- Carries the charging contacts' holder on the side of a robotic mower, and covers the wiring behind it.
- Datum: first mounting screw; x forward, y inward from the plane the holder lies on, z up from the floor of the cover's pocket.
- Mounting: screws of 3.5 mm from below at x = 0 and 36, y = 9; they reach 8 mm above z = 0.
- Holder: spans z = -9 to 16. Its 2.9 mm screws come from inside at x = -31 and 68, z = -4. Solder tabs 5 mm wide pass at x = -17.5 and 63.5, z = 5.2.
- A plug stands at x = -12, y = 35, up to z = 10.3.
- Pocket's back wall: y = 48 up to x = 5, and y = 34 beyond x = 23.
- A moving bumper shell leaves x = -52 to 87 free, above z = -18.5.
- Sun, rain and knocks while docking.
- 100,000 a year.

This is a visible outdoor cover that also holds a part which gets pushed at every docking. ASA keeps its colour and toughness in sunlight, and injection moulding gives shell and screw posts in one piece.

The outer wall is the working one. It is 3.4 to 3.8 mm thick, against 2.5 mm elsewhere, because the contact holder is screwed to it. It runs from z = -17 to 21, so it covers the holder's full height and hides the pocket's edge. Behind it the housing is open below, 1 mm above the pocket's floor, and the plug has room under the roof.

Two posts, 7.4 mm across, come down from the roof to z = 0 and take the mounting screws, so no screw shows outside.

The mould opens vertically. One slide forms the outer face with its four holes: two of 3.3 mm for screws and two of 7 mm for the solder tabs. The outline has 16 mm corners and a 3 mm rounded front edge.

The part in CadQuery (millimetres):

```python
"""Charger housing, drawn where it sits on the mower: the brief's datum lies at x = 192, y = -141, z = 150, and the axes point the same way."""

import math
import cadquery as cq

POCKET_Z = 150
CHARGER_X, CHARGER_Z, CHARGER_FACE, CHARGER_WALL = (142, 278), (133, 171), -141, 2.5
CONTACT_X = (174.5, 255.5)
CONTACT_Z = 153.5
HOLDER_SCREWS = [(161, 146), (260, 146)]
CHARGER_SCREWS = [(192, -132), (228, -132)]
PILOT = {2.2: 1.8, 2.9: 2.35, 3.5: 2.85, 4.2: 3.4}  # mouths of the cored holes for thread-forming screws
ROOT = 1


def outline(sketch, corners, inset=0):
    """A closed wire through counterclockwise corners (x, y, radius), moved inward by inset."""
    spots = [cq.Vector(x, y, 0) for x, y, _ in corners]
    for k, p in enumerate(spots):
        r = corners[k][2]
        u, v = (p - spots[k - 1]).normalized(), (spots[(k + 1) % len(spots)] - p).normalized()
        turn = math.atan2(u.cross(v).z, u.dot(v))
        inward, way = cq.Vector(-u.y - v.y, u.x + v.x, 0).normalized(), math.copysign(1, turn)
        p, r = p + inward * (inset / math.cos(turn / 2)), max(r - way * inset, 0) if r else 0
        reach = r * abs(math.tan(turn / 2))
        start, end = p - u * reach, p + v * reach
        sketch = sketch.lineTo(start.x, start.y) if k else sketch.moveTo(start.x, start.y)
        if r:
            middle = p + inward * (way * r * (1 / math.cos(turn / 2) - 1))
            sketch = sketch.threePointArc((middle.x, middle.y), (end.x, end.y))
    return sketch.close()


def post(x, y, start, end, d, draft):
    """A round boss or hole, d across at its start, narrowing by the draft."""
    length = abs(end - start)
    return cq.Solid.makeCone(
        d / 2,
        d / 2 - length * math.tan(math.radians(draft)),
        length,
        cq.Vector(x, y, start),
        cq.Vector(0, 0, math.copysign(1, end - start)),
    )


def inside_corner(edge, solid):
    """Whether two faces of the solid meet in a sharp inside corner at the edge."""
    faces = edge.ancestors(solid, "Face").Faces()
    if len(faces) != 2:
        return False
    middle = edge.positionAt(0.5)
    a, b = (face.normalAt(middle) for face in faces)
    return a.cross(b).Length > 0.5 and solid.isInside(middle + (a - b) * 0.1)


def charger_body(depth):
    (x0, x1), (z0, z1) = CHARGER_X, CHARGER_Z
    front = [(x0 - 0.3, z0, 16), (x1 + 0.3, z0, 16), (x1 - 0.3, z1, 16), (x0 + 0.3, z1, 16)]
    plan = [
        (x0 - 2, CHARGER_FACE - 9, 0),
        (x1 + 2, CHARGER_FACE - 9, 0),
        (x1 + 2, -109.5, 5),
        (214, -109.5, 12),
        (196, -95.5, 12),
        (x0 - 2, -95.5, 5),
    ]
    body = (
        outline(cq.Workplane("XZ", origin=(0, -90, 0)), front, depth)
        .extrude(-CHARGER_FACE - depth - 90)
        .faces("<Y")
        .edges()
        .fillet(3 - depth)
    )
    block = outline(cq.Workplane("XY", origin=(0, 0, POCKET_Z - 20)), plan, depth - 0.5).extrude(
        z1 + 5 - (POCKET_Z - 20), taper=1.5
    )
    body = body.intersect(block)
    if not depth:
        body = (
            body.edges()
            .filter(lambda e: e.BoundingBox().zmin > z1 - 0.1 and e.BoundingBox().ymin > -112)
            .fillet(1.2)
        )
    return body


def charger_underside():
    """The housing is open below, where it stands over the cover's pocket."""
    return cq.Workplane("XY").box(160, 61, POCKET_Z + 1 - 120, centered=False).translate((130, CHARGER_FACE, 120))


def make_charger_housing():
    behind_front = (
        cq.Workplane("YZ", origin=(130, 0, 0))
        .polyline([(CHARGER_FACE + 3.3, 120), (-80, 120), (-80, 180), (CHARGER_FACE + 3.9, 180)])
        .close()
        .extrude(160)
    )
    cavity = charger_body(CHARGER_WALL).union(charger_underside()).intersect(behind_front)
    housing = charger_body(0).cut(cavity)

    solid = housing.solids().val()
    housing = housing.edges().filter(lambda e: inside_corner(e, solid)).fillet(ROOT)

    for x, y in CHARGER_SCREWS:
        housing = housing.union(post(x, y, CHARGER_Z[1] - 1, POCKET_Z, 7.4, 0.5))
    for x, y in CHARGER_SCREWS:
        housing = housing.cut(post(x, y, POCKET_Z - 1, CHARGER_Z[1] - CHARGER_WALL, PILOT[3.5], 0.6))

    side = cq.Workplane("XZ", origin=(0, -135, 0))
    holder_holes = side.pushPoints(HOLDER_SCREWS).circle(3.3 / 2).extrude(8)
    contact_holes = side.pushPoints([(x, CONTACT_Z + 2) for x in CONTACT_X]).circle(7 / 2).extrude(8)
    return housing.cut(holder_holes).cut(contact_holes)


result = make_charger_housing()
```
